Four power transistors on an upright amplifier card give off 1.2 W each, and this part must pass that to air at 40 °C rising at 1.5 m/s while staying below 65 °C. From the centre of the group, x forward and y up, their M3 screws lie at (±8.9, ±21.7) mm; a fifth, at (88.2, −16.9), comes through a spacer level with the insulated transistors. All five come from the board's side, reach 5.95 mm past the mounting plane and must find their thread in this part. A temperature probe, 3 mm thick and 5 mm long, enters at (26.7, −15.5) and is set in compound. Neighbouring parts leave room from x = −28 to 98, from y = −34 to 40, and 25.8 mm deep from the mounting plane. The yearly need is 600.

With 4.8 W to shed and 25 K allowed, fin area decides the size. Fourteen upright fins, 20 high and 64 long, have 0.036 m² of side. At a cautious 10 W/m²K they run 4.8 / 0.36 = 13 K above the air, about 53 °C. The heat enters near one end, so the hottest spot still needs measuring.

A constant section suits extrusion in 6063, sawn to length; the seat is then skimmed flat, drilled and tapped in one set-up. The fins taper from 2.4 to 1.6, with 2 mm root radii and gaps of 6.5 or more, which is easy on the die.

Fin pitch is 8.9, half the transistors' spacing, so their screws and the probe come out midway between fins. The spacer's screw is 0.8 off the middle, so its hole cuts further into a fin's root radius but clears the fin's side. The 5 mm base spreads the heat, gives each M3 screw 5 mm of thread and holds the probe's full length in a 3.5 hole. Overall it is 118 x 64 x 25.

The model, in CadQuery:

```python
"""Heat sink: x forward from the middle of its rearmost fin, y from its seat towards the fin tips, z up from the board's mid height.

The centre of the transistor group is at (22.25, 0, -0.5). BRIDGE_X, BRIDGE_Y, FET_SCREWS, SPACER_AT and PROBE_AT are measured
forward and up from the board's lower rear corner.
"""

import cadquery as cq

BOARD_H = 100
BRIDGE_X, BRIDGE_Y, BRIDGE_W, BRIDGE_H = 58.9, 49.5, 17.8, 43.4
FET_SCREWS = [(BRIDGE_X + i * BRIDGE_W / 2, BRIDGE_Y + j * BRIDGE_H / 2) for j in (1, -1) for i in (-1, 1)]
SPACER_AT = (147.1, 32.6)
SINK_SCREWS = FET_SCREWS + [SPACER_AT]
SINK_L, SINK_BASE, SINK_H, FINS, FIN_ROOT, FIN_TIP = 64, 5, 25, 14, 2.4, 1.6
FIN_PITCH = BRIDGE_W / 2  # the screws come out between the fins
SINK_X, SINK_W = BRIDGE_X - 2.5 * FIN_PITCH, (FINS - 1) * FIN_PITCH
SINK_HOLES = [(x - SINK_X, y - BOARD_H / 2) for x, y in SINK_SCREWS]
PROBE_AT = (BRIDGE_X + 3 * FIN_PITCH, 34)
PROBE_HOLE = 3.5
SINK_PROBE = (PROBE_AT[0] - SINK_X, PROBE_AT[1] - BOARD_H / 2)
FIN = [(FIN_ROOT / 2, SINK_BASE), (FIN_TIP / 2, SINK_H), (-FIN_TIP / 2, SINK_H), (-FIN_ROOT / 2, SINK_BASE)]
SINK_PROFILE = [(-FIN_ROOT / 2, 0), (SINK_W + FIN_ROOT / 2, 0),
                *[(k * FIN_PITCH + x, y) for k in reversed(range(FINS)) for x, y in FIN][1:-1]]

sink = (
    cq.Workplane("XY")
    .workplane(offset=-SINK_L / 2)
    .polyline(SINK_PROFILE)
    .close()
    .extrude(SINK_L)
    .edges("|Z and >>Y[1]").fillet(2)  # fin roots
    .edges("|Z and >Y").fillet(0.7)  # fin tips
    .edges("|Z and <Y").fillet(0.5)
)

result = (
    sink.copyWorkplane(cq.Workplane("XZ"))
    .pushPoints(SINK_HOLES)
    .hole(3, SINK_BASE + 2)  # M3
    .copyWorkplane(cq.Workplane("XZ"))
    .pushPoints([SINK_PROBE])
    .hole(PROBE_HOLE, SINK_BASE + 2)
)
```
